- Joins a servo motor to a strain wave reducer and keeps their shafts in line. Measure from the reducer's rear face toward the motor.
- Reducer: 85 mm across, 68 mm pilot bore 3.5 mm deep, four M4 threads on a 76 mm circle.
- Its input hub, 20 mm across, stands 10 mm out of that face. A set screw at 5.5 mm locks the hub on the motor's shaft and must be reached after the two are joined.
- Motor: 57 mm across, 25 mm pilot spigot 2 mm high, four M4 threads on a 39 mm circle, 8 mm shaft 30 mm long.
- The motor is fixed to this part first, then both go on the reducer.
- Torque is small, 1.2 N m at most; misalignment is what harms the reducer.
- 60 needed yearly.

Alignment rules here, so the 68 mm spigot and the motor's 25 mm bore are both cut in the first chucking. Aluminium 6061 is ample for 1.2 N m and quick to turn.

The length follows from the hub. It needs 10 mm of room, the recess is 13 mm deep, and an 8 mm web behind it carries the motor, which makes 21 mm. The recess is 56 mm wide, so the motor's screw heads sit inside it, round the hub.

The reducer's screws pass through the full length from the motor side. Their heads lie on the 76 mm circle, outside the 57 mm motor, where a key reaches them. The outside widens from 85 to 92 mm over a short cone to carry them.

A 6 mm radial hole at 5.5 mm leads the key to the hub's set screw. It starts in an 8 mm spot face, because the drill would wander on the cone.

CAD program (CadQuery, mm):

```python
"""Motor adapter."""

import cadquery as cq

EDGE = 0.5  # lead-in on bores, spigots and shaft ends
SLIP = 0.04  # comes off the shaft of a sliding fit
PILOT_L = 3
REDUCER_D = 85
REDUCER_L = 85
INPUT_SCREW_Y = 90.5
ADAPTER_D, ADAPTER_L, ADAPTER_CONE, ADAPTER_CIRCLE = 92, 21, 8, 76
ADAPTER_PILOT, ADAPTER_RECESS, ADAPTER_WEB = 68, 56, 8
ACCESS_D, ACCESS_SPOT = 6, (8, 3.5)  # the key reaches the hub's set screw through this hole, from -z
MOTOR_PILOT = 25
MOTOR_CIRCLE = 39
CLEARANCE = {2: 2.4, 2.5: 2.9, 3: 3.4, 4: 4.5, 5: 5.5, 6: 6.6, 8: 9}

recess_r = ADAPTER_RECESS / 2
spigot_r = (ADAPTER_PILOT - SLIP) / 2
outer_r = ADAPTER_D / 2
bore_r = MOTOR_PILOT / 2
web_y = ADAPTER_L - ADAPTER_WEB

# The corners (radius, y) of the turned section
ADAPTER = [
    (recess_r, -PILOT_L + EDGE), (recess_r + EDGE, -PILOT_L),
    (spigot_r - EDGE, -PILOT_L), (spigot_r, -PILOT_L + EDGE),
    (spigot_r, 0), (REDUCER_D / 2, 0), (outer_r, ADAPTER_CONE),
    (outer_r, ADAPTER_L - EDGE), (outer_r - EDGE, ADAPTER_L),
    (bore_r + EDGE, ADAPTER_L), (bore_r, ADAPTER_L - EDGE),
    (bore_r, web_y + EDGE), (bore_r + EDGE, web_y),
    (recess_r, web_y),
]

motor_face = cq.Workplane("ZX", origin=(0, ADAPTER_L, 0))
access_side = cq.Workplane(
    cq.Plane(origin=(0, INPUT_SCREW_Y - REDUCER_L, -ADAPTER_D / 2), xDir=(1, 0, 0), normal=(0, 0, -1))
)

result = (
    cq.Workplane("XY")
    .polyline(ADAPTER)
    .close()
    .revolve(360, (0, 0, 0), (0, 1, 0))
    # reducer screws
    .copyWorkplane(motor_face)
    .polarArray(ADAPTER_CIRCLE / 2, 45, 360, 4)
    .hole(CLEARANCE[4], ADAPTER_L)
    # motor screws
    .copyWorkplane(motor_face)
    .polarArray(MOTOR_CIRCLE / 2, 0, 360, 4)
    .hole(CLEARANCE[4], ADAPTER_WEB)
    # access hole
    .copyWorkplane(access_side)
    .pushPoints([(0, 0)])
    .cboreHole(ACCESS_D, *ACCESS_SPOT, (ADAPTER_D - ADAPTER_RECESS) / 2 + 0.5)
)
```
